A fishing reel's plastic side plate is screwed to the end of its frame. A ring is wanted to cover the plate's edge against knocks and spread the pressure of the screw heads.

Heights count outward from the frame's end face.
- Frame edge: an oval of two half circles of radius 44.5 mm, centres 10 mm apart. The ring may not stand outside it.
- Plate edge: the same oval at radius 43.55 mm, with a flat shoulder at height 3.7 mm and a 1.7 mm corner radius.
- The plate's dome rises from the shoulder at radius 39.5 mm.
- Four M2.5 screws with 4.7 mm heads lie on radius 39 mm about the nearer centre, at 56, 116, 244 and 304 degrees from the long axis. Round each, the dome is cut back to a 3.7 mm radius.
- Salt spray and rinsing.
- 40,000 a year.

The plate leaves 0.95 mm beside its edge, so I press the ring from 0.8 mm aluminium 5052-H32, which forms well and takes an anodised coat against salt. Its outside is flush with the frame at 44.5 mm.

The section is an angle: a skirt down the plate's edge, and a lip 4.8 mm wide that lies on the shoulder and stops 0.2 mm short of the dome. The skirt ends 0.15 mm above the frame, so the screws clamp the plate and not the ring's edge. The outer corner has a radius of 2.4 mm, which leaves 1.6 mm inside, two thicknesses, for a clean bend.

The screws' centres lie 0.7 mm inside the lip's inner edge, so the lip alone gives their heads no full seat. A rounded tab 6.6 mm wide therefore reaches 3.3 mm inward round each 2.8 mm hole and fits the cut in the dome. Opening and holes are pierced after forming, so that pressing can't pull them out of place.

CAD program (CadQuery, mm):

```python
"""Plate ring.

The origin is the middle of the reel's spool: the frame's end face lies at z = -38.5, and outward is toward -Z.
The oval's middle is at (6, -1.5), and its long axis is turned -3.5 degrees from X.
"""

from math import cos, radians, sin
import cadquery as cq


CASE_R, CASE_SPREAD, CASE_TILT = 44.5, 5, -3.5
SEAM, LUG_T = 36.5, 2
RING_Z, RING_TOP, RING_T, RING_W, RING_CORNER = SEAM + LUG_T, 43, 0.8, 4.8, 2.4
SCREW_INSET, LUG_SCREW = 5.5, 116
PLATE_SCREWS = (56, LUG_SCREW, 244, 304)
SCREW_HOLE = 2.8


def oval(inset, z0, z1):
    """The case's oval, extruded from z0 to z1."""
    radius = CASE_R - inset
    return (
        cq.Workplane("XY", origin=(0, 0, z0))
        .slot2D(2 * (CASE_SPREAD + radius), 2 * radius)
        .extrude(z1 - z0)
    )


def rim(angle, inset=SCREW_INSET):
    """A place inside the oval's edge."""
    radius = CASE_R - inset
    spread = CASE_SPREAD if cos(radians(angle)) > 0 else -CASE_SPREAD
    return radius * cos(radians(angle)) + spread, radius * sin(radians(angle))


def trim_cup(inset=0.0):
    """The outside of a trim ring, filled in; with an inset, its inside."""
    return oval(inset, RING_Z + 0.15, RING_TOP - inset).faces(">Z").edges().fillet(RING_CORNER - inset)


def trim_opening(angles):
    opening = oval(RING_W, RING_Z, 45)
    for a in angles:
        # tabs under the screws
        tab = (
            cq.Workplane("XY", origin=(0, 0, RING_Z))
            .center(*rim(a, SCREW_INSET - 1))
            .slot2D(2 + 6.6, 6.6, a)
            .extrude(45 - RING_Z)
        )
        opening = opening.cut(tab)
    return opening


def trim_ring(angles):
    screws = (
        cq.Workplane("XY", origin=(0, 0, RING_Z))
        .pushPoints([rim(a) for a in angles])
        .circle(SCREW_HOLE / 2)
        .extrude(45 - RING_Z)
    )
    return (
        trim_cup()
        .cut(trim_cup(RING_T))
        .cut(trim_opening(angles))
        .cut(screws)
        .rotate((0, 0, 0), (0, 0, 1), CASE_TILT)
        .translate((6, -1.5, 0))
    )


result = trim_ring(PLATE_SCREWS).mirror("XY")
```
